- A two-pole 80 A circuit breaker has four moulded shells, stacked side by side to 54 mm. This part holds the stack shut for life at one of four places.
- At each place a hole runs through all four shells, 3.2 mm wide at its narrowest.
- Both outer faces have a counterbore there, 4.8 mm wide and 3 mm deep, which leaves 48 mm between the two floors.
- Other devices stand against the outer faces, so nothing may project.
- The shells are brittle glass-filled polyester and must not crack as the joint is closed.
- Breaking 10 kA drives the shells apart. That force is not known and will be tested.
- Indoors, -5 to 40 °C.
- 400,000 a year, four to a breaker.

The joint has to clamp 48 mm of brittle shells gently, so I use a tube. At 3.0 mm outside with a 0.3 mm wall it has π/4 × (3.0² − 2.4²) = 2.5 mm² of metal. A solid 3 mm shank has 7.1 mm² and would need a much harder blow to head.

The piece is sawn from brass C260 tube and flanged at both ends in the stack. The rim spreads from 3.0 to 4.4 mm, which calls for a ductile brass. Each flange uses about 1.3 mm of tube, so the cut length is about 50.5 mm.

The 4.4 mm flange leaves 0.2 mm all round in the counterbore. It is 0.3 mm thick, so it ends 2.7 mm below the outer face. The shank has 0.1 mm of room a side at the narrowest point of the hole.

Whether the thin wall holds during a 10 kA break must be tested.

The part in build123d (millimetres):

```python
"""Rivet."""

from build123d import *

POLE = 27
RIVET_D, RIVET_WALL, RIVET_HEAD, RIVET_SINK = 3, 0.3, 4.4, 3


def make_round(*steps, hole=0, floor=0):
    """Steps (diameter, length) along z, with a hole from floor to the top."""
    with BuildPart() as piece:
        z = 0
        for d, length in steps:
            with BuildSketch(Plane.XY.offset(z)):
                Circle(d / 2)
            extrude(amount=length)
            z += length
        if hole:
            with Locations((0, 0, z)):
                Hole(hole / 2, z - floor)
    return piece.part


flange = (RIVET_HEAD, RIVET_WALL)

result = make_round(flange, (RIVET_D, 2 * (POLE - RIVET_SINK)), flange, hole=RIVET_D - 2 * RIVET_WALL)
```
